- Task: seal the front of an underwater camera housing at 28 m, or 0.28 MPa, for years, with the joint opened now and then for repair.
- The seal sits between a spigot and the bore round it. Both follow one outline: a large circle about (0, 0), joined to a lobe. The lobe is a belt round a circle at (0, 33) and one at (0, 4), and concave corners blend it into the large circle.
- Bore: radii 20.15, 10.85 and 15.65 mm; concave corners 5.15 mm.
- Spigot: radii 18.75, 9.45 and 14.25 mm; concave corners 6.55 mm.
- Radial gap 1.4 mm all round; length along the axis 2.4 mm.
- The spigot slides in past a 30° lead-in.
- Both walls are moulded polycarbonate.
- Fresh water, 10,000 a year.

A bought O-ring would be simplest, but this outline has two concave corners. A stretched ring pulls straight across them and leaves the spigot, and would be pinched on assembly. So the ring is moulded to the outline: its centre line runs midway in the gap, with radii of 19.45, 10.15 and 14.95 mm and concave corners of 5.85 mm.

The section is round, 1.8 mm. In a 1.4 mm gap that is 22% of squeeze. A 1.5 mm cord would keep only 0.1 mm, which the scatter of two mouldings can use up. The 1.8 mm cord's area is 2.5 mm² in a gland of 1.4 × 2.4 = 3.4 mm², so the rubber has room to spread. A round section also slides in over the lead-in, if it is wetted with mild soapy water. Dry silicone grips the wall and rolls, and a cord that stays twisted can leak.

Silicone stays soft in cold water and takes little set. The mould parts through the middle of the cord, which puts the flash line on the sealing walls, so it must be trimmed clean.

The model, in CadQuery:

```python
"""Pod gasket. A round cord, moulded to the pod's outline. It is squeezed from the side, so no screw has to hold it shut"""

import math
import cadquery as cq

POD_R = 21.3
POD_CORD = 1.8
POD_GLAND = -1.15
POD_SPIGOT = -2.55
LAMP_Y = 33
LOBE_R = 12
LOBE_ROOT = (4, 16.8)
WAIST_R = 4


def polar(r, degrees, about=(0, 0)):
    return about[0] + r * math.cos(math.radians(degrees)), about[1] + r * math.sin(math.radians(degrees))


def cord(path, d):
    """A round cord along a path."""
    wire = path.val()
    start = cq.Plane(origin=wire.positionAt(0), normal=wire.tangentAt(0))
    return cq.Workplane(start).circle(d / 2).sweep(path)


def pod_outline(grow):
    """The pod's circle and its lobe, with a rounded waist between them."""
    root_y, root_r = LOBE_ROOT
    pod_r, lobe_r, waist_r = POD_R + grow, LOBE_R + grow, WAIST_R - grow

    # the lobe's straight flank: the angle of its normal, and its distance from the pod's centre
    flank = math.degrees(math.asin((root_r - LOBE_R) / (LAMP_Y - root_y)))
    reach = root_r + grow + root_y * math.sin(math.radians(flank))

    # the waist touches both the flank and the pod's circle
    waist = flank + math.degrees(math.acos((reach + waist_r) / (pod_r + waist_r)))
    centre = polar(pod_r + waist_r, waist)
    low = polar(pod_r, waist)
    mid = polar(-waist_r, (flank + waist) / 2, centre)
    high = polar(-waist_r, flank, centre)
    top = polar(lobe_r, flank, (0, LAMP_Y))

    return (
        cq.Workplane("XY")
        .moveTo(*high)
        .lineTo(*top)
        .threePointArc((0, LAMP_Y + lobe_r), (-top[0], top[1]))
        .lineTo(-high[0], high[1])
        .threePointArc((-mid[0], mid[1]), (-low[0], low[1]))
        .threePointArc((0, -pod_r), low)
        .threePointArc(mid, high)
        .close()
    )


result = cord(pod_outline((POD_GLAND + POD_SPIGOT) / 2), POD_CORD)
```
